A pressboard cylinder is wrapped tight round each of a transformer's three core limbs to back the inner coil, which a short circuit squeezes inward, but the banded limb has four flats where the cylinder would sag. The flats are 80 mm wide, lie 166.5 mm from the limb's axis at every quarter turn, and run from the underside of the lower press ring at z = 0 to z = 967 mm; the ring, 60 mm thick, has a bore of 343.5 mm, and the cylinder above it, up to z = 957 mm, one of 343 mm. A filler for one flat must insulate and last in oil of up to 95 °C, and at four a limb 2400 are needed a year.

At the middle of each flat the cylinder stands 171.5 - 166.5 = 5 mm off the band. A straight strip can fill most of that, so I saw it from densified wood, which insulates, stands hot oil and resists being crushed.

Thickness and width depend on each other. At 4.5 mm thick and 24 mm wide, the strip's outer corners lie √(171² + 12²) = 171.4 mm from the axis, just inside the cylinder's 171.5 mm. Beyond 26 mm of width, a strip of that thickness would push the cylinder out of round. On either side 28 mm of flat stay open, where the gap narrows toward the limb's corners.

The length, 967 mm, is that of the flat. It backs the whole cylinder, and the lowest 60 mm pass through the press ring and centre it with about 0.3 mm to spare. A plain rectangular section needs only saw cuts.

The part in CadQuery (millimetres):

```python
"""Limb slat."""

import cadquery as cq

SKID_H = 140
FLOOR_T = 12
FLOOR_Z = SKID_H + FLOOR_T
FOOT = (160, 660, 20)
FOOT_PAD_GAP = 12
FOOT_Z = FLOOR_Z + FOOT_PAD_GAP
FOOT_TOP = FOOT_Z + FOOT[2]
LOWER_CLAMP_H = 300
PRESS_BLOCK = (60, 70, 40)
SLAT_T = 4.5
SLAT_W = 24
PAPER = 0.5  # what the paper cover adds to the outer coil's copper strip
HV_STRIP = (10, 3)
DISCS = 28
DISC_DUCT = 3.5
TAP_GAP = 20
DISC_H = HV_STRIP[0] + PAPER
DISC_PITCH = DISC_H + DISC_DUCT
HALF_COIL_H = DISCS * DISC_PITCH - DISC_DUCT
COIL_H = 2 * HALF_COIL_H + TAP_GAP
END_RING_T = 25
COIL_RING_T = 60
LOWER_CLAMP_TOP = FOOT_TOP + LOWER_CLAMP_H
LOWER_RING_Z = LOWER_CLAMP_TOP + PRESS_BLOCK[2]
COIL_Z = LOWER_RING_Z + COIL_RING_T + END_RING_T
COIL_TOP = COIL_Z + COIL_H
UPPER_RING_Z = COIL_TOP + END_RING_T
STACK_TOP = UPPER_RING_Z + COIL_RING_T
STACK_H = STACK_TOP - LOWER_RING_Z

length = SLAT_T
width = SLAT_W
t = STACK_H

result = cq.Workplane("XY").rect(length, width).extrude(t)
```
